- Job: hold a 22 mm gearmotor in line with the worm shaft that turns a robot arm's turret.
- Datum: the worm's axis, in mm.
- Worm carrier: a flat end face with four M3 threads at ±11.5 across and ±8.3 up and down. The part seats on this face.
- Gearmotor, 180 g: centring boss 9.95 diameter and 2 high; three M3 threads on a 17 circle, one of them on the horizontal line through the axis. Its 6 mm shaft fits straight into the worm's bore.
- The motor's reaction peaks at 1.75 Nm, in both directions.
- Room: 12 below the axis, where the box's lid closes, to 12.5 above it, and 20 to the housing wall at the side.
- Dry, closed box; 50 a year.

Two bolt patterns overlap here: the motor's screws go in from the carrier's side, the carrier's screws from the motor's side. If the motor's heads stood proud, the plate wouldn't seat. So they are countersunk flush, and 3 mm sheet is thick enough for an M3 countersink.

The loads are small. At 1.75 Nm each motor screw sees 1.75 / (3 × 0.0085) = 69 N, and each carrier screw about 31 N. Aluminium 5052 is ample.

The blank is 31 × 23 with 2 mm corners, centred on the axis. At 24 high, like the carrier's end face, its lower edge would lie right on the box's lid, with no gap, and the plate has 0.2 mm of play each way on the carrier's screws, so it could hold the lid off its seat. At 23 it stands 0.5 mm clear of the lid, more than the play can take up, and the countersinks keep 0.8 mm to the edge. A 10.2 hole takes the motor's boss with 0.25 mm of play, too loose to set the line. The motor's shaft does that in the worm's bore, so the four carrier screws are tightened last, with the shaft in place. The nearest heads of the two patterns pass each other with about 1 mm between them, seen along the axis. The outline is laser cut; the holes are then drilled and countersunk.

The model, in build123d:

```python
"""Worm motor plate, drawn flat: the worm's axis is z, and y points up. The motor sits on z = 0, and the face at z = 3 seats on the carrier."""

import math
from build123d import *

ADD = Mode.ADD
CUT = Mode.SUBTRACT
HANGING = (Align.CENTER, Align.CENTER, Align.MAX)
CENTRE = [(0, 0)]
CLEARANCE = {3: 3.4, 4: 4.5, 5: 5.5, 6: 6.6, 8: 9.0}  # ISO 273 medium


def polar(diameter, count, start=0.0):
    """Points on a bolt circle."""
    return around(diameter, [start + k * 360 / count for k in range(count)])


def around(diameter, angles, centre=(0, 0)):
    return [(centre[0] + diameter / 2 * math.cos(math.radians(a)), centre[1] + diameter / 2 * math.sin(math.radians(a))) for a in angles]


def grid(us, vs):
    return [(u, v) for u in us for v in vs]


def both(v):
    return (-v, v)


def upright(points):
    return [(v, u, *r) for u, v, *r in points]


plate_height = 23  # stays 0.5 clear of the box's lid, 12 below the axis
carrier_end_screws = grid(both(11.5), both(8.3))  # about the worm's axis
small_motor_screws = polar(17, 3, 90)
small_plate = 3


def outline(corners):
    """A face through corners (u, v), or (u, v, radius) where they are rounded."""
    face = Face(Wire.make_polygon([Vector(c[0], c[1]) for c in corners]))
    for u, v, radius in (c for c in corners if len(c) > 2):
        face = face.fillet_2d(radius, [face.vertices().sort_by_distance((u, v, 0))[0]])
    return face if face.normal_at().Z > 0 else -face


def oblong(u0, u1, v0, v1, radius=None):
    return outline([(u, v, radius) if radius else (u, v) for u, v in ((u0, v0), (u1, v0), (u1, v1), (u0, v1))])


def panel(size, at=(0, 0), radius=None):
    return oblong(at[0] - size[0] / 2, at[0] + size[0] / 2, at[1] - size[1] / 2, at[1] + size[1] / 2, radius)


def pad(sketch, axis, start, end, mode=ADD):
    """Extrudes along x a sketch in (y, z), along y one in (x, z), along z one in (x, y), or along a plane's normal."""
    start, end = sorted((start, end))
    if axis == "y":
        axis, start, end = Plane.XZ, -end, -start
    plane = {"x": Plane.YZ, "z": Plane.XY}[axis] if isinstance(axis, str) else axis
    return extrude(plane.offset(start) * sketch, end - start, dir=plane.z_dir, mode=mode)


def spots(axis, level, points, side=1):
    """Places on a face, each with its z pointing out of that face."""
    k = "xyz".index(axis)
    way = tuple(side * (i == k) for i in range(3))
    return [Plane((*p[:k], level, *p[k:2]), z_dir=way).location for p in points]


def holes(places, diameter, depth, mode=CUT):
    with Locations(*places):
        Cylinder(diameter / 2, depth, align=HANGING, mode=mode)


def countersinks(places, diameter, depth):
    with Locations(*places):
        Cone(diameter / 2 - depth, diameter / 2, depth, align=HANGING, mode=CUT)


def cleared(places, size, depth):
    holes(places, CLEARANCE[size], depth)


def countersunk(places, size, depth):
    """For ISO 10642 heads."""
    cleared(places, size, depth)
    countersinks(places, 2.24 * size, (2.24 * size - CLEARANCE[size]) / 2)


with BuildPart() as part:
    pad(panel((31, plate_height), radius=2), "z", 0, small_plate)
    holes(spots("z", small_plate, CENTRE), 10.2, small_plate)
    cleared(spots("z", small_plate, carrier_end_screws), 3, small_plate)
    countersunk(spots("z", small_plate, upright(small_motor_screws)), 3, small_plate)

result = part.part
```
